- Carries a whole robot arm on its pedestal, and lets the leads pass up through its middle.
- z counts up from the mounting plane.
- Below: a plate with four M8 threads on a 132 mm circle, at 45 degrees to the x axis, and two 6 mm pins at x ±64 that stand 8 mm high. The screws go in from above, with heads of 13 mm.
- Above, at z 82: the arm's first coupling. It brings a pilot of 71.96 × 4.5 mm, a hub of 30 mm that reaches 11.5 mm down, and two 4 mm dowels at y ±39.5, 4 mm long.
- A split clamp, 116 mm across, grips a lip here of 93 × 2 mm with a 30 degree flank to an 87 mm neck. It needs 6 mm below the face.
- Stay within a 170 mm circle.
- Load: 204 N m, bending or twisting.
- 300 a year, indoors, in view.

Both ends are round and concentric, so I turn the foot from heavy 6061 tube and mill only what isn't round.

A base flange 149 mm across and 18 mm thick holds the M8 screws. If 204 N m bends the foot along a diagonal, the screw there takes 204 / 0.132 = 1.5 kN. From the flange a cone rises to a 116 mm barrel, as wide as the clamp above. The 104 mm bore leaves walls of 6 mm and plenty of room for leads.

The cone would be in the way of the screw heads. Four pockets, 78 mm wide, are therefore milled down to the flange, as far in as the barrel. The heads clear it by 1.3 mm, and the cone stays between the pockets as four ribs.

The weakest section is the coupling's neck, 87 over 72 mm: 204,000 / 34,300 = 6 MPa. In each pair of pin holes one has 0.03 mm of play, and the other 0.1 mm. Above, the pilot centres the joint and the closer hole sets the angle. Below there is no pilot: the closer hole places the foot, and the other sets its angle.

The model, in CadQuery:

```python
"""Foot."""

import math
import cadquery as cq

SHOULDER_H = 152  # mounting face to the shoulder axis
CLEAR = {2: 2.4, 2.5: 2.9, 3: 3.4, 4: 4.5, 5: 5.5, 6: 6.6, 8: 9}
EDGE, LEAD = 0.3, 0.5  # broken edges and lead-in chamfers
REAM, REAM_END = 0.2, 0.6  # what a reamer takes, and how far it stops short
DOWEL_PLAY = (0.03, 0.1)  # over a pair of dowels: the first hole fits closely, the second takes up the error of their pitch
V_ANGLE = 30  # flanks of the link couplings


class Large:
    """Base, shoulder and elbow. z runs along the axis toward the output, from the port's axis; the port points to +x."""
    D = 116
    OUT = 70  # coupling face of the output
    # coupling
    LIP_D, NECK_D, LIP_T, NECK_L, PILOT_D = 93, 87, 2, 6, 72
    DOWEL, DOWEL_OUT, DOWEL_R = 4, 4, 39.5


FOOT_D, FOOT_T, FOOT_CONE, FOOT_PCD, FOOT_BORE = 149, 18, 60, 132, 104
FOOT_H = SHOULDER_H - Large.OUT
POCKET_W, POCKET_R = 78, 6.5
FOOT_DOWEL, FOOT_DOWEL_R, FOOT_DOWEL_DEPTH = 6, 64, 9


def corners(points):
    """A lathe outline as (radius, z), from rows of diameter, z and, where given, a chamfer."""
    flat, out = [cq.Vector(p[0] / 2, p[1]) for p in points], []
    for k, (p, here) in enumerate(zip(points, flat)):
        ways = [(flat[(k + step) % len(flat)] - here).normalized() for step in (-1, 1)]
        out += [here + way * p[2] for way in ways] if len(p) > 2 else [here]
    return [(p.x, p.y) for p in out]


def dowel_holes(body, plane, places, d, depth):
    """The holes that slip over a pair of dowels, one reamed and one drilled, each with a lead-in."""
    face = cq.Workplane(plane)
    lead_in = d + 2 * EDGE
    return (
        body
        .copyWorkplane(face).pushPoints(places[:1]).cskHole(d + DOWEL_PLAY[0], lead_in, 90, depth)
        # the reamed hole's drill goes a little deeper
        .copyWorkplane(face).pushPoints(places[:1]).hole(d - REAM, depth + REAM_END)
        .copyWorkplane(face).pushPoints(places[1:]).cskHole(d + DOWEL_PLAY[1], lead_in, 90, depth)
    )


def v_flange(j, z=0, way=-1):
    """Outline of a coupling's lip and neck, from its face at z back along way."""
    root = j.LIP_T + (j.LIP_D - j.NECK_D) / 2 * math.tan(math.radians(V_ANGLE))
    return [(j.LIP_D, z, EDGE), (j.LIP_D, z + way * j.LIP_T), (j.NECK_D, z + way * root), (j.NECK_D, z + way * j.NECK_L)]


def foot_outline():
    j, shoulder = Large, FOOT_H - Large.NECK_L
    return [(j.PILOT_D, FOOT_H, LEAD), *v_flange(j, FOOT_H), (j.D, shoulder, EDGE), (j.D, FOOT_CONE), (FOOT_D, FOOT_T), (FOOT_D, 0, LEAD), (FOOT_BORE, 0, LEAD),
            (FOOT_BORE, shoulder - 12), (FOOT_BORE - 12, shoulder - 6), (j.PILOT_D, shoulder - 6, LEAD)]


def foot_pocket(reach=FOOT_D):
    """Pocket round one of the foot's bolts, open toward +x."""
    side, wall = POCKET_W / 2, Large.D / 2 + 0.2
    # centre of the corner's rounding, and where it meets the round wall
    y = side - POCKET_R
    x = math.sqrt((wall + POCKET_R) ** 2 - y ** 2)
    share = wall / (wall + POCKET_R)
    return (
        cq.Workplane("XY", origin=(0, 0, FOOT_T))
        .moveTo(reach, side)
        .lineTo(x, side)
        .tangentArcPoint((x * share, y * share), relative=False)
        .threePointArc((wall, 0), (x * share, -y * share))
        .tangentArcPoint((x, -side), relative=False)
        .lineTo(reach, -side)
        .close()
        .extrude(FOOT_H)
    )


foot = cq.Workplane("XZ").polyline(corners(foot_outline())).close().revolve(360, (0, 0), (0, 1))

pocket = foot_pocket()
for k in range(4):
    foot = foot.cut(pocket.rotate((0, 0, 0), (0, 0, 1), 45 + 90 * k))

foot = (
    foot.copyWorkplane(cq.Workplane("XY", origin=(0, 0, FOOT_T)))
    .polarArray(FOOT_PCD / 2, 45, 360, 4)
    .hole(CLEAR[8], FOOT_T)
)

underside = cq.Plane(origin=(0, 0, 0), xDir=(1, 0, 0), normal=(0, 0, -1))
foot = dowel_holes(foot, underside, [(FOOT_DOWEL_R, 0), (-FOOT_DOWEL_R, 0)], FOOT_DOWEL, FOOT_DOWEL_DEPTH)

top = cq.Plane(origin=(0, 0, FOOT_H), xDir=(1, 0, 0), normal=(0, 0, 1))
foot = dowel_holes(foot, top, [(0, Large.DOWEL_R), (0, -Large.DOWEL_R)], Large.DOWEL, Large.DOWEL_OUT + 2)

result = foot
```
